A crane lifts a 3.1 t transformer by four points on its tank (2,000 a year), with 7.7 kN straight up on each, and the thin tank wall must not carry that pull. Measured outward from the tank's corner centre, on a radius 35° off its length, and down from the top flange's underside, each point meets a band 58 high at 138, the flange out to 192, and a flat strap of 40 x 10, centred at 237 with its end 100 down, that leads the load to the tank's base. A hook or sling up to 50 thick must rise past the flange, cooling ribs reach out to 183 from 68 down, and the part may reach out to 400.

The pull should run straight from the hook into the strap, so the hole is centred over the strap at 237. It is 56 wide for a hook of 50, and its inner edge lies 17 outside the flange, so a sling rises freely.

I cut the eye from 10 mm S235 plate, as thick as the strap. Beside the hole 20 is left on each side: 7700 / (2 x 20 x 10) = 19 MPa. The bridge above the hole is 22 high. Even as a simple beam over 56 it bends with 7700 x 56 / 4 = 108 N·m, or 134 MPa.

A neck only 35 deep joins the eye to the band and passes 33 above the cooling ribs. The body starts at 189, 6 beyond the ribs' tips, and can hang down beside them to meet the strap. Its lower corners, R20 and R25, leave 51 of straight edge for the strap's 40. A small beak juts out 15 at the top.

CAD program (OpenSCAD, mm):

```openscad
// Lifting eye. x runs out from the corner centre, z = 0 is the flange's underside.

$fn = 96;

TOP_BAND_R = 138;
EYE_T = 10;
EYE_R = 237;
EYE_D = 56;
EYE_W = 96;
EYE_H = 100;
EYE_NECK = 35;
BEAK_L = 15;
BEAK_DROP = 15;
BEAK_ROOT = 11;
BEAK_TIP = 5;

NECK_FILLET = 10;
INNER_FILLET = 20;
OUTER_FILLET = 25;

inner = EYE_R - EYE_W / 2;
outer = EYE_R + EYE_W / 2;
beak = [
    [outer, -BEAK_ROOT],
    [outer + BEAK_L - 2, -BEAK_DROP],
    [outer + BEAK_L, BEAK_TIP - BEAK_DROP],
    [outer - 4, 0]
];

// Points of a quarter arc, from angle a0 to angle a1.
function arc(centre, r, a0, a1, n = $fn / 4) =
    [for (i = [0 : n]) let (a = a0 + (a1 - a0) * i / n) centre + r * [cos(a), sin(a)]];

module outline() {
    polygon(concat(
        [[TOP_BAND_R, 0], [TOP_BAND_R, -EYE_NECK]],
        arc([inner - NECK_FILLET, -EYE_NECK - NECK_FILLET], NECK_FILLET, 90, 0),
        arc([inner + INNER_FILLET, -EYE_H + INNER_FILLET], INNER_FILLET, 180, 270),
        arc([outer - OUTER_FILLET, -EYE_H + OUTER_FILLET], OUTER_FILLET, 270, 360),
        beak
    ));
}

rotate([90, 0, 0])
    linear_extrude(EYE_T, center = true)
        difference() {
            outline();
            translate([EYE_R, -EYE_H / 2]) circle(d = EYE_D);
        }
```
